Outer nose of an indoor cleaning robot, 200 a year, sprayed and knocked. Datum: floor centre, y aft, z up.
- Meets the side doors at y −28: half width 335 at z 270, 323 at z 500, 292 at z 612. Top at z 616, over a console at z 613.
- The bumper's front is at y −365 and moves back 14; it must always touch first.
- A laser scanner looks out below: stay above z 198 at the seam and z 217 at the nose. The chassis rises through the underside behind y −226: within x ±170 there, widening to ±300 at y −130.
- Two floor sensors look through the underside at (±100, −303).
- Dock contacts: M4 studs at x ±30, ±70, z 339, on a flat at y −316.
- Ultrasonic sensors, 18 mm, in pairs 26 apart near (±300, −190, 513) and (±325, −144, 308).
- Lamps near (±241, −292, 316).
- A separate hood, up to 560 wide, covers the sloping upper face.

A deep, light cover of this size at 200 a year points to vacuum forming: one tool, ABS sheet about 8 mm thick, then a router for the openings and a drill for the holes. Before routing, the form has about 0.7 m² of skin over a mouth of 0.27 m², so 8 mm of sheet leaves the drawn 3 mm wall on average; a 3 mm sheet would leave only 1.2 mm. The corners come out thinner than the average: measure them on the first forming.

The form has to leave through the open rear. So the flanks close in toward the nose by 0.045 per mm, about 2.6°, and the underside climbs by 3.4°, which also gives the scanner its view. The front stays behind y −351, where the bumper ends its travel.

Sensors and contacts need flat seats on a curved skin. Each ultrasonic pair gets its own shallow sloped seat, and the contacts sit on the floor of a sloping recess at y −316.

The hood hides a large opening, which the router cuts about 17 mm inside the hood's edge along the flanks to leave a bonding land. Below, it cuts the chassis opening and two windows of 28 x 48 mm for the floor sensors.

CAD program (CadQuery, mm):

```python
"""Front shell."""

import math
import cadquery as cq

SEAM = -28
TOP = 616
SKIN = 3
EMBOSS = 0.8
NOSE_DRAFT = 0.045
NOSE = ((198, 308, -292, 2.8, 0.06), (198, 320, -304, 2.8, 0.06), (198, 332, -316, 2.8, 0.06), (212, 334, -319, 2.8, 0.06), (238, 335, -323, 2.85, 0.04),
        (276, 335, -321, 2.9, 0), (322, 334, -313, 3.1, 0), (368, 332, -295, 3.4, 0), (430, 329, -308, 3.1, 0), (500, 323, -296, 3.1, 0), (556, 316, -276, 3.1, 0),
        (597, 304, -246, 3.1, -0.02), (612, 292, -205, 3.3, -0.03), (TOP, 282, -170, 3.7, -0.03), (TOP, 270, -146, 4, -0.03))
SLANT = cq.Plane((0, 0, 0), (1, 0, 0), (0, -1, 1))  # the hood is formed and trimmed square to this plane
HOOD_OPENING = ((166, 46, 40), (205, 112, 250), (259, 298, 350), (264, 440))
LAMP_WINDOW = ((-277, 46, 5), (-271, 21, 8), (-203, -15, 5), (-214, 12, 8))
FACE_Y = -316  # floor of the recess under the hood
CHIN = (((138, 324, 20), (152, 360, 8)), ((232, 238, 50), (272, 420, 30)))
SCOOP = (((58, 304, 8), (84, 334, 4)), ((84, 252, 24), (146, 338, 6)))
CONTACT_X = 50
CONTACT_Z = 339
CONTACT_STUDS = [(side * CONTACT_X + step, CONTACT_Z) for side in (-1, 1) for step in (-20, 20)]
SONAR_PAIRS = ((-300, -190, 513), (-325, -144, 308))
SONAR_D, SONAR_PITCH, SONAR_SEAT = 18, 26, 28
SLOT_OPENING = ((190, -226, 60), (302, -150, 60), (302, 0))  # the chassis rises through the underside here
STAIR_X = 100
STAIR_WINDOW = (-303, 28, 48)
SIDES = (-1, 1)
FAR = 900


def outline(corners):
    """A face through corners (x, y) or (x, y, radius)."""
    face = cq.Face.makeFromWires(cq.Wire.makePolygon([cq.Vector(*corner[:2]) for corner in corners], close=True))
    for x, y, radius in (corner for corner in corners if len(corner) == 3):
        face = face.fillet2D(radius, [min(face.Vertices(), key=lambda v: math.hypot(v.X - x, v.Y - y))])
    return face


def whole(half):
    """The corners of an outline that is symmetric about x = 0."""
    return [*half, *((-x, *rest) for x, *rest in reversed(half))]


def prism(plane, offset, corners, length):
    """An outline on a plane, raised by offset and extruded along the normal."""
    face = outline(corners).moved(cq.Location(plane)).translate(plane.zDir * offset)
    return cq.Solid.extrudeLinear(face, plane.zDir * length)


def skin_point(s, angle):
    """The skin at row s, which may lie between two rows, and at an angle from the centre line."""
    before, after = (tuple(2 * p - q for p, q in zip(NOSE[a], NOSE[b])) for a, b in ((0, 1), (-1, -2)))
    k = min(max(int(s), 0), len(NOSE) - 2)
    t = s - k
    weights = ((1 - t) ** 3, 3 * t**3 - 6 * t * t + 4, -3 * t**3 + 3 * t * t + 3 * t + 1, t**3)
    z, half, reach, full, rise = (sum(w * v for w, v in zip(weights, column)) / 6 for column in zip(*(before, *NOSE, after)[k:k + 4]))
    c, s = math.cos(math.radians(angle)), math.sin(math.radians(angle))
    r = (max(c, 0) ** full + abs(s) ** full) ** (-1 / full)
    y = reach * r * c
    return cq.Vector((half + NOSE_DRAFT * y) * r * s, SEAM + y, z - rise * y)


def hull(inset=0):
    """The solid inside the skin, or inside a surface that lies inset under it."""
    sections = []
    for s in (k / 3 for k in range(3 * len(NOSE) - 2)):
        points = []
        for angle in range(-98, 99, 7):
            upward = skin_point(s + 0.0001, angle) - skin_point(s - 0.0001, angle)
            around = skin_point(s, angle + 0.01) - skin_point(s, angle - 0.01)
            inward = upward.normalized().cross(around).normalized()
            points.append(skin_point(s, angle) + inward * inset)
        spline = cq.Edge.makeSpline(points, parameters=[float(i) for i in range(len(points))])
        sections.append(cq.Wire.assembleEdges([spline, cq.Edge.makeLine(points[-1], points[0])]))
    return cq.Solid.makeLoft(sections)


def on_skin(body, near, offset):
    """The plane over the skin next to a point, with z outward and x level."""
    face = cq.Workplane(obj=body).faces("<Y").val()
    near = cq.Vector(*near)
    normal = face.normalAt(near)
    gap = face.distance(cq.Vertex.makeVertex(*near.toTuple()))
    point = near + normal * (gap if body.isInside(near) else -gap)
    return cq.Plane(point + normal * offset, cq.Vector(0, 0, 1).cross(normal), normal)


def recess(rims, inset):
    """A sloping recess in the nose, from its floor outward; with inset, the same as seen from inside the shell."""
    grown = 0.4 * inset
    wires = []
    for rim, out in zip(rims, (0, 50)):
        face = outline(whole([(x + grown, z + way * grown, r + grown) for (x, z, r), way in zip(rim, SIDES)]))
        wires.append(face.outerWire().moved(cq.Location(cq.Plane.XZ((0, FACE_Y + inset - out, 0)))))
    return cq.Solid.makeLoft(wires, True)


def nose_form(inset, rear, seats):
    front = cq.Workplane("XY").box(2 * FAR, FAR + rear, FAR, centered=(True, False, False)).translate((0, -FAR, 0))
    form = cq.Workplane(obj=hull(inset)).intersect(front).cut(recess(CHIN, inset)).cut(recess(SCOOP, inset))
    depth = 8
    wide = SONAR_SEAT + 6.5 * depth
    for seat in seats:
        pad = (
            cq.Workplane(seat)
            .workplane(offset=-inset - depth)
            .slot2D(SONAR_PITCH + wide, wide, 90)
            .workplane(offset=depth)
            .slot2D(SONAR_PITCH + SONAR_SEAT, SONAR_SEAT, 90)
            .loft()
        )
        form = form.union(pad)
    return form


skin = hull()
sonar_seats = [on_skin(skin, (side * x, y, z), EMBOSS) for side in (1, -1) for x, y, z in SONAR_PAIRS]

shell = nose_form(0, SEAM, sonar_seats).cut(nose_form(SKIN, SEAM + 5, sonar_seats))

shell = shell.cut(prism(SLANT, 385, whole(HOOD_OPENING), 300))
for side in (1, -1):
    shell = shell.cut(prism(SLANT, 385, [(side * x, y, r) for x, y, r in LAMP_WINDOW], 300))

shell = shell.cut(prism(cq.Plane.XY(), 190, whole(SLOT_OPENING), 35))

# In the underside, for the two floor sensors
stair_y, stair_width, stair_length = STAIR_WINDOW
stair_windows = (
    cq.Workplane("XY", origin=(0, stair_y, 190))
    .pushPoints([(side * STAIR_X, 0) for side in SIDES])
    .rect(stair_width, stair_length)
    .extrude(35)
    .edges("|Z")
    .fillet(6)
)
shell = shell.cut(stair_windows)

for seat in sonar_seats:
    sonars = (
        cq.Workplane(seat)
        .workplane(offset=5)
        .pushPoints([(0, way * SONAR_PITCH / 2) for way in (1, -1)])
        .circle(SONAR_D / 2)
        .extrude(-15)
    )
    shell = shell.cut(sonars)

studs = cq.Workplane("XZ", origin=(0, FACE_Y - 1, 0)).pushPoints(CONTACT_STUDS).circle(4.5 / 2).extrude(-6)
shell = shell.cut(studs)

result = shell
```
